- Hinge half of a tray that opens 35°; it also carries a sensor. Datum: tray floor (z = 0), tray's middle line (y = 0), hinge axis (x = 0, z = 8.5).
- Tray: M3 screws at x -11, y ±56; M4 screws at x -11, y ±72.
- Hinge bushes: inner faces at y ±99.8. At -y a Ø6 shoulder screw, M5, with 0.8 mm of float. At +y a Ø6 friction pivot and a 2 mm washer, which must not turn on the rib; they bring up to 920 N of pull and 2.5 N m.
- Slotted switch: on a face at x -28, centre y 26, z 5.5, two M3 21 mm apart along y. Its socket points backward at y 30; the leads must leave near the hinge axis, where they bend.
- An M3 earth screw on the rear face.
- Drift: it comes through a 44 mm hole in the pan to a 4.5 mm hole in the tray, both at x -36, y -26, and pushes off the cassette plate. The rib's front is notched to give it room.
- Load: up to 140 N on one pivot.
- Room: 15.8 mm high, between the tray and the pan's screw heads.
- 150 a year.

Both pivots must lie on one line and take prying loads, so the rib is one bar of 6061, milled with both hinge faces in one set-up. It is 34 mm wide and 13.5 mm high, which leaves 2.3 mm under the room's limit.

Its ends narrow to 12 mm bosses. One ends at y -99.0 and gives the float; the other ends at 97.8, against the washer, and locates the tray.

The shoulder screw is sunk 9 mm into a Ø6.02 seat, so its shoulder takes the prying and not its M5 thread. The friction pivot has a seat 18 mm deep, and a hole for a 2.5 mm cross pin, 13 mm in, takes pull and torque. A pin seat 6 mm from the pivot keys the washer.

Behind the switch a groove, 6.5 x 9.5 mm, leads into a pocket 20 mm wide that is open at the back, so the leads come out on the hinge axis. Anodising leaves seats and threads bare.

The part in build123d (millimetres):

```python
"""Cross rib. The tray's half of the hinge. It carries the cassette sensor, whose leads leave it on the hinge axis.

The part's x = 0 is its front face, so the brief's x = 0, the hinge axis, lies at x = 28; y and z are the brief's.
Places such as HINGE_X and FLOOR_Z count from the whole stage's origin, 82 mm before the hinge axis and 17 mm below the tray's floor.
"""

from build123d import *

PLATE_SCREW_Y = 72
FLOOR_Z = 17
REST_X = -94
RIB_X, RIB_W, RIB_L, RIB_H = 54, 34, 188, 13.5
RIB_NOTCH_AT, RIB_NOTCH_D = (53, -29), 25
LEAD_POCKET_X, LEAD_POCKET_W = 72, 20
LEAD_POCKET_Z, LEAD_POCKET_R, LEAD_GROOVE_W, LEAD_GROOVE_DEEP = 19, 3.5, 6.5, 9.5
RIB_SCREW_Y, BOND_Y, BOND_Z = 56, -8, 22
LEVER_Y = 26
EAR_PITCH = 21
SHROUD_X = 4
CASSETTE_SENSOR_Z = 22.5
PAN_T = 2.5
PAN_BEND_R = 2.5
PAN_FLAT = 100
HINGE_X, HINGE_Z = 82, 25.5
HINGE_BOSS_W = 12
HINGE_BOSS_R = 8.5
HINGE_FLOAT = 0.8
PIVOT_SEAT_D = 6.02
PIVOT_SEAT_L = 9
PIVOT_TAP_L = 11.5
BUSH_FLANGE_T = 2.7
WEAR_WASHER_T = 2
KEY_PIN_R, KEY_PIN_PROUD = 6, 1.4
STUD_SEAT_L = 18
CROSS_PIN_D = 2.5
CROSS_PIN_DEEP = 13
SMALL_M = 3  # cassette sensor, earth screw and the tray's M3 screws
PLATE_M = 4
PIVOT_M = 5
PITCH = {3: 0.5, 4: 0.7, 5: 0.8, 6: 1}
SMALL_DOWEL_D, SMALL_DOWEL_L = 2.5, 6  # the washer's key pin
SEAT_GRIP = 0.02  # the seat of the pressed key pin is so much under size
REAM_STOCK, REAM_RUN_OUT = 0.2, 0.6  # a reamed hole is drilled so much smaller and deeper
DEEP_THREAD = 7
SMALL_SEAT_D = SMALL_DOWEL_D - SEAT_GRIP
PAN_OUTSIDE = PAN_FLAT + PAN_BEND_R + PAN_T
HINGE_BOSS_Y = [PAN_OUTSIDE - PAN_T - BUSH_FLANGE_T - room for room in (HINGE_FLOAT, WEAR_WASHER_T)]  # the first end floats, the second locates the tray
UP = (Align.CENTER, Align.CENTER, Align.MIN)
DOWN = (Align.CENTER, Align.CENTER, Align.MAX)
SIDES = (-1, 1)
FLIP = Rot(180, 0, 0)
RIB_SENSOR_THREADS = [Pos(0, LEVER_Y + side * EAR_PITCH / 2, CASSETTE_SENSOR_Z - FLOOR_Z) * Rot(Y=-90) for side in SIDES]  # in the cross rib
LEAD_GROOVE_AT = (RIB_W / 2, LEVER_Y + SHROUD_X)  # in the cross rib
PLATE_SCREWS = [(x, side * PLATE_SCREW_Y) for x in (REST_X, RIB_X + RIB_W / 2) for side in SIDES]
RIB_SCREWS = [(RIB_X + RIB_W / 2, side * RIB_SCREW_Y) for side in SIDES]
RIB = Pos(RIB_X, 0, FLOOR_Z)
BOND = Pos(RIB_X + RIB_W, BOND_Y, BOND_Z) * Rot(Y=90)
HINGE_ENDS = [Pos(HINGE_X, 0, HINGE_Z) * Rot(X=-90 * side) for side in SIDES]  # z points outward
PIVOTS = [end * Pos(Z=y) for end, y in zip(HINGE_ENDS, HINGE_BOSS_Y)]
FRICTION_END = HINGE_ENDS[1]
WEAR_WASHERS = [PIVOTS[1] * Rot(Z=-90), FRICTION_END * Pos(Z=PAN_OUTSIDE)]  # on the cross rib, on the pan
KEY_PINS = [washer * Pos(-KEY_PIN_R, 0) for washer in WEAR_WASHERS]
CROSS_PIN = Pos(HINGE_X - RIB_X, HINGE_BOSS_Y[1] - CROSS_PIN_DEEP, RIB_H)  # in the cross rib


def blind_hole(d, depth):
    Cylinder(d / 2, depth, align=DOWN, mode=Mode.SUBTRACT)


def tapped_hole(d, depth):
    """A blind thread; the tap drill goes two pitches further."""
    blind_hole(d, depth)
    blind_hole(d - PITCH[d], depth + 2 * PITCH[d])


def pilot_d(d):
    """The drill that goes before a reamer."""
    return round(d - REAM_STOCK, 1)


def reamed_hole(d, depth):
    blind_hole(d, depth)
    blind_hole(pilot_d(d), depth + REAM_RUN_OUT)


def lead_pocket():
    """In the cross rib; it runs out at the back."""
    with BuildSketch() as pocket:
        with Locations((LEAD_POCKET_X - RIB_X, LEVER_Y)):
            RectangleRounded(RIB_X + RIB_W - LEAD_POCKET_X + 2 * LEAD_POCKET_R, LEAD_POCKET_W, LEAD_POCKET_R, align=(Align.MIN, Align.CENTER))
    return pocket.sketch


def rib_outline():
    boss_x, ramp = RIB_W - HINGE_BOSS_W, HINGE_BOSS_W / 2
    ends = [[(0, side * RIB_L / 2), (boss_x - ramp, side * RIB_L / 2), (boss_x, side * y), (RIB_W, side * y)] for side, y in zip(SIDES, HINGE_BOSS_Y)]
    with BuildSketch() as plan:
        Polygon(*ends[0], *ends[1][::-1], align=None)
        fillet(plan.vertices().group_by(Axis.X)[1], HINGE_BOSS_R)
        with Locations(Pos(-RIB_X, 0) * Pos(RIB_NOTCH_AT)):
            Circle(RIB_NOTCH_D / 2, mode=Mode.SUBTRACT)
    return plan.sketch


with BuildPart() as rib:
    extrude(rib_outline(), amount=RIB_H)
    with BuildSketch(Plane.XY.offset(LEAD_POCKET_Z - FLOOR_Z)):
        add(lead_pocket())
    extrude(amount=RIB_H, mode=Mode.SUBTRACT)
    with Locations((-RIB_X, 0)):
        with Locations(*PLATE_SCREWS[2:]):
            Hole(PLATE_M / 2)
        with Locations(*[Pos(x, y) * FLIP for x, y in RIB_SCREWS]):
            tapped_hole(SMALL_M, DEEP_THREAD)
    with Locations(*RIB_SENSOR_THREADS, RIB.inverse() * BOND):
        tapped_hole(SMALL_M, DEEP_THREAD)
    with Locations(LEAD_GROOVE_AT):  # the tray closes it
        Box(RIB_W, LEAD_GROOVE_W, LEAD_GROOVE_DEEP, align=UP, mode=Mode.SUBTRACT)
    with Locations(RIB.inverse() * PIVOTS[0]):
        blind_hole(PIVOT_SEAT_D, PIVOT_SEAT_L)
        tapped_hole(PIVOT_M, PIVOT_SEAT_L + PIVOT_TAP_L)
    with Locations(RIB.inverse() * PIVOTS[1]):
        reamed_hole(PIVOT_SEAT_D, STUD_SEAT_L)
    with Locations(RIB.inverse() * KEY_PINS[0]):
        reamed_hole(SMALL_SEAT_D, SMALL_DOWEL_L - KEY_PIN_PROUD)
    with Locations(CROSS_PIN):
        Hole(CROSS_PIN_D / 2)

result = rib.part
```
